On each flank of a vehicle's cabinet a small laser scanner looks out through the skin, with a guard in front of it. Something between two steel posts, whose facing sides are 182 mm apart, must hold both. Taking the scanner's middle and the skin's outer face as datum, the posts' faces are at -84 and 98 mm. The scanner stands with its base 642 mm above the floor and has two M4 threads in it, at ±22 mm and 12 mm in from the datum. The guard's two M4 screws come through the 2 mm skin at ±9 mm, 636 mm above the floor. A trolley may push the guard's top edge inwards with 300 N, 84 mm above those screws. That makes 100 pieces a year.

One bar can do both jobs if the scanner stands on it and the guard is screwed to its face. I saw it from flat bar in S235, 20 x 12 mm and 182 mm long, and weld it between the posts.

The push twists the bar with 300 N x 84 mm = 25 N m. The nearer post takes 14 N m of that, which makes about 20 MPa in shear. Bending adds at most 17 MPa, so the section is safe with its broad side lying flat.

The bar's top is at 642 mm, level with the scanner's base, and its face touches the back of the skin, so the guard's screws clamp the skin without denting it. They get blind M4 threads, 10 mm deep. The scanner's screws come up from below through two 4.5 mm holes, far enough outside the threads that the two pairs don't meet.

The part in build123d (millimetres):

```python
"""Scanner bar. x runs along the vehicle from the scanner's middle, y up from the floor, z out from the skin's outer face."""

import math
from functools import cache
from build123d import *

SEAM_X = 518  # middle of the post farther from the scanner, along the vehicle
SKIN = 2
CABINET_X = 274
SIDE_SCANNER = (400, 672)
GUARD_Z = (630, 642, 720)
GUARD_SCREWS = [(SIDE_SCANNER[0] + s * 25, 636) for s in (-1, 1)]
PEDESTAL_TUBE = (40, 60)
PEDESTAL_X = (CABINET_X + SKIN + PEDESTAL_TUBE[0] / 2, SEAM_X)
PITCH = {3: 0.5, 4: 0.7, 5: 0.8, 6: 1, 8: 1.25, 10: 1.5}
CLEAR = {3: 3.4, 4: 4.5, 5: 5.5, 6: 6.6, 8: 9, 10: 11}
DOWN = (Align.CENTER, Align.CENTER, Align.MAX)
CUT = Mode.SUBTRACT


def thread_depth(m):
    return 2 * m + math.ceil(1.5 * PITCH[m])


def drill_depth(m):
    return thread_depth(m) + math.ceil(2 * PITCH[m])


def frame(origin, z=(0, 0, 1), x=None):
    return Location(Plane(origin, x_dir=x, z_dir=z))


def on(face, points):
    """Places in the x and y of a face, which is a Location or a height."""
    face = face if isinstance(face, Location) else Pos(0, 0, face)
    return [face * Pos(*p) for p in points]


def holes(places, d, depth):
    """Holes that run in against each place's z."""
    with Locations(*places):
        Cylinder(d / 2, depth, align=DOWN, mode=CUT)


def tapped(places, m, thread=None, drill=None):
    holes(places, m, thread or thread_depth(m))
    holes(places, m - PITCH[m], drill or drill_depth(m))


def block(x, y, z, mode=Mode.ADD):
    """A box between two values on each axis."""
    with Locations((sum(x) / 2, sum(y) / 2, sum(z) / 2)):
        return Box(abs(x[1] - x[0]), abs(y[1] - y[0]), abs(z[1] - z[0]), mode=mode)


GUARD_BOLTS = [(-9, GUARD_SCREWS[0][1]), (9, GUARD_SCREWS[0][1])]  # about the scanner's middle
SCANNER_BAR_W = 20
SCANNER_BAR_X = [x + s * PEDESTAL_TUBE[0] / 2 - SIDE_SCANNER[0] for x, s in zip(PEDESTAL_X, (1, -1))]  # from post to post
SCANNER_BAR_SCREWS = [frame((s * 22, GUARD_Z[0], -SKIN - SCANNER_BAR_W / 2), (0, -1, 0)) for s in (-1, 1)]


@cache
def make_scanner_bar():
    with BuildPart() as bar:
        block(SCANNER_BAR_X, GUARD_Z[:2], (-SKIN - SCANNER_BAR_W, -SKIN))
        tapped(on(-SKIN, GUARD_BOLTS), 4)
        holes(SCANNER_BAR_SCREWS, CLEAR[4], GUARD_Z[1] - GUARD_Z[0])
    return bar.part


result = make_scanner_bar()
```
